- One of two long members that carry a pallet between the wheels of a cart.
- Datum: the rail's middle, y along it.
- On top: cross bearers at y 0 and ±420, each bringing 1.64 kN down. Two tray tubes are welded on at y ±585.
- Below: 40 mm struts of a lower frame, welded at y ±420 and ±1,050. They brace the rail.
- Between the two rails: 50 mm cross tubes, flush with the ends at y ±1,070.
- Wheel mounts at y ±970: each has two upright M10 bolts, 80 mm apart along y, on the rail's centre line. Each bolt runs in a crush sleeve 22 mm across and 43.6 mm long, which goes in after welding.
- Payload sag of the braced frame: under 3 mm.
- Outdoors, washed down. Six a year.

On its own, between wheels 1,940 mm apart, a 50 × 50 × 3 mm tube would see about 1.7 kN m, over 200 MPa, and sag some 15 mm. 304 stainless yields at 205 MPa. The lower frame is there to share that bending, so I keep the light tube and rely on the struts. I estimate 2.2 mm of sag for the braced frame, to be confirmed under load.

Square tube gives flat faces for every weld: struts below, bearers on top, cross tubes at the side. It is sawn to 2,140 mm. Stainless needs no paint inside or out.

Four 11 mm holes go through both walls, at y ±930 and ±1,010, for the mount bolts. The inside is 44 mm high, so the sleeves slide in with 0.4 mm to spare and take the clamping as the walls close on them. They enter from the ends, which therefore stay open and also let water out.

The part in build123d (millimetres):

```python
"""Side rail."""

from functools import cache
from build123d import *

CLEAR = {3: 3.4, 4: 4.5, 5: 5.5, 6: 6.6, 8: 9, 10: 11, 12: 13}
WHEELBASE = 1940
TUBE, TUBE_WALL, TUBE_R = 50, 3, 4
FRAME_L = 2140
MOUNT_BOLTS = 80
UP = (Align.CENTER, Align.CENTER, Align.MIN)


def box_section(w, h, wall, r):
    with BuildSketch() as section:
        RectangleRounded(w, h, r)
        RectangleRounded(w - 2 * wall, h - 2 * wall, r - wall, mode=Mode.SUBTRACT)
    return section.sketch


def at(point, z_dir=(0, 0, 1), x_dir=None):
    """A place whose z points along z_dir."""
    return Plane(origin=point, x_dir=x_dir, z_dir=z_dir).location


def tube(section, length, holes=()):
    """A tube along x whose underside is -y; holes are (x, diameter, depth from the underside)."""
    with BuildPart() as piece:
        extrude(Plane.YZ * section, length / 2, both=True)
        for x, d, depth in holes:
            with Locations(at((x, section.bounding_box().min.X, 0), (0, 1, 0))):
                Cylinder(d / 2, depth, align=UP, mode=Mode.SUBTRACT)
    return piece.part


HEAVY = (TUBE, TUBE, TUBE_WALL, TUBE_R)
RAIL_HOLES = [(sy * WHEELBASE / 2 + s * MOUNT_BOLTS / 2, CLEAR[10], TUBE) for sy in (-1, 1) for s in (-1, 1)]


@cache
def make_side_rail():
    return tube(box_section(*HEAVY), FRAME_L, RAIL_HOLES)


result = make_side_rail()
```
